Four of these hold the top plate of a palm-sized racing quadcopter 22 mm above its frame plate, and 6,000 are needed a year. An M2 screw enters each end on the axis, 4 mm deep from below and 3.7 mm from above. Two of the four also pass through plastic sleeves with a 3.8 mm bore, which slide on from above. The aircraft weighs about 50 g and crashes often, so every gram counts, and the fitter has to keep the part from turning while its lower screw is driven.

The sleeve's 3.8 mm bore caps the diameter, so I start from 3.5 mm bar, which leaves a 0.75 mm wall round an M2 thread. A knurl 0.1 mm deep raises the crests to 3.6 mm. It gives the fitter a grip and still slides through the sleeve.

Aluminium 6061-T6 makes each post about 0.5 g. In steel the four would weigh some 3.6 g more, which is a lot on a 50 g aircraft.

Both ends are tapped 5.5 mm deep, so neither screw reaches the bottom before it clamps. The 11 mm between the threads stays solid. A lathe faces, knurls and taps each slug; both end faces are square to the axis and set the 22 mm spacing. A 0.2 mm chamfer breaks the rims and helps the sleeve on. Anodising finishes it.

The model, in OpenSCAD:

```openscad
// Post, tapped M2 at both ends. The knurl isn't modelled: the cylinder is the bar before knurling, which raises it to 3.6 mm.

$fn = 96;

M2 = 2;
POST_D = 3.5;
POST_L = 22;
POST_THREAD = 5.5;
POST_CHAMFER = 0.2;
eps = 0.01;

module bar() {
    r = POST_D / 2;
    rotate_extrude()
        polygon([
            [0, 0],
            [r - POST_CHAMFER, 0],
            [r, POST_CHAMFER],
            [r, POST_L - POST_CHAMFER],
            [r - POST_CHAMFER, POST_L],
            [0, POST_L]
        ]);
}

difference() {
    bar();
    translate([0, 0, -eps])
        cylinder(d = M2, h = POST_THREAD + eps);
    translate([0, 0, POST_L - POST_THREAD])
        cylinder(d = M2, h = POST_THREAD + eps);
}
```
